- Gives a rubber V-ring seal a track to run on at the wrist of a washable food robot.
- It lies on the end face of a painted aluminium casting, Ø87 outside. A land of Ø79, standing 1 mm high round the casting's bore, centres it.
- The seal's lip rubs between about Ø83 and Ø86, at up to 60 rpm in both directions.
- Hosed with water and detergent every day. Nothing may trap food, and no screw heads can stand in the lip's way.
- One per robot, 300 a year.

A rubber lip would soon wear through paint and into aluminium, and detergent would then attack the bare track. The track is therefore a separate ring of 304 stainless steel, smooth so that it doesn't wear the lip.

It is flat, so laser cutting from 1 mm sheet makes it without tooling. At that thickness it lies flush with the centring land. The opening is Ø79.4, which leaves 0.2 mm all round the land, and the outside is Ø87, flush with the casting. That covers the lip's path with 0.5 mm to spare at the outer edge.

It is bonded on, which leaves the face free of screws and closes the joint behind it.

The model, in FreeCAD:

```python
"""Head wear ring."""

import FreeCAD as App
import Part
from FreeCAD import Vector

WEAR_RING, WEAR_RING_PILOT, WEAR_RING_PLAY = 1, 5, 0.4  # thickness; how much wider the centring land is than the sleeve that carries the seal; play round the land, on the diameter
WRIST_SLEEVE = 74
HEAD_BARREL = 87


sleeve = WRIST_SLEEVE
outside = HEAD_BARREL

opening = Part.makeCylinder((sleeve + WEAR_RING_PILOT + WEAR_RING_PLAY) / 2, WEAR_RING + 2, Vector(0, 0, -1))

result = Part.makeCylinder(outside / 2, WEAR_RING).cut(opening)
Part.show(result)
```
